A revolving objective changer has to lean 18° to the right above a microscope's mirror block, and this part carries it there. With zero where the vertical light beam leaves the block's flat top (50 mm wide, 45 mm deep), the changer's round seat is 54 mm across and its foot is centred 12.5 mm to the right and 7.4 mm up. Two M3 screws hold the seat, 11 mm to the front and back of its centre and 2 mm uphill; at its centre the end of an M3 stud projects 0.5 mm below the foot. A click spring lies on the same slope, on two M2 screws, one 5.2 mm uphill of the other, centred 30.9 mm uphill and 17.7 mm forward of the seat's centre. The beam is 16 mm wide. A finger may press down with 10 N on the changer's rim, 45 mm to the right. Quantity: 1,000 a year.

Seat and click spring share one slope, so I cut both on one face and their heights agree without shims. The part is milled square from 6061, then turned up on an angle plate to face and tap the slope. It is anodised black because the beam passes through a 16 mm hole in it.

The slope leaves 19 mm of height at the left and 3.6 mm at the right. That makes the left the place for fastening: two M4 screws stand 19 mm left of the beam, uphill of the seat's edge, with their heads sunk below the slope.

A 10 N push at the rim tips the part about its right edge, 24 mm from the beam. The screws then carry 10 x 21/43 = 5 N, so two on one side are enough. A shallow 4 mm hole clears the stud's end. The front edge reaches 21 mm forward to support the click spring.

CAD program (OpenSCAD, mm):

```openscad
// Nosepiece wedge. x runs right, y back and z up; the brief's zero, on the block's top, is at z = 156 here.

$fn = 96;

EPS = 0.01;
PITCH = 0.4;  // M2
CLEAR = 4.5;  // M4

BLOCK_X = 25;
BLOCK_TOP = 156;
BEAM = 16;
TILT = 18;
PORT_R = 18;
SHOULDER_Z = 183;
RACE_Z = -10.4;
SEAT_Z = -14.8;
BLADE_CREST_X = 14.73;  // the click spring's flat foot ends this far forward of the seat's centre

module nose() {
    translate([0, 0, SHOULDER_Z])
        rotate([0, TILT, 0])
            translate([PORT_R, 0, 0])
                children();
}

module blade() {
    nose()
        translate([-30.9, -BLADE_CREST_X, SEAT_Z])
            rotate([0, 0, 90])
                children();
}

module block(x0, x1, y0, y1, z0, z1) {
    translate([x0, y0, z0])
        cube([x1 - x0, y1 - y0, z1 - z0]);
}

module hole(d, depth, above = EPS) {
    translate([0, 0, -depth])
        cylinder(d = d, h = depth + above);
}

// Blind thread, drilled two pitches deeper.
module tapped(d, depth) {
    hole(d, depth);
    hole(d - PITCH, depth + 2 * PITCH);
}

difference() {
    block(-BLOCK_X, 24, -21, 15, BLOCK_TOP, BLOCK_TOP + 19);

    nose() block(-60, 60, -30, 30, SEAT_Z, 20);

    translate([0, 0, BLOCK_TOP - EPS])
        cylinder(d = BEAM, h = 180 - BLOCK_TOP + EPS);

    // Wedge screws
    for (y = [-9, 9])
        translate([-19, y, BLOCK_TOP + 6]) {
            hole(CLEAR, 6 + EPS);
            hole(7.5, 0, 20);
        }

    // Seat screws
    nose()
        for (y = [-11, 11])
            translate([-2, y, RACE_Z - 0.4])
                hole(3, 20);

    nose()
        translate([0, 0, SEAT_Z])
            hole(4, 1.5);

    // Blade screws
    blade()
        for (y = [-2.6, 2.6])
            translate([-3, y, 0])
                tapped(2, 4.5);
}
```
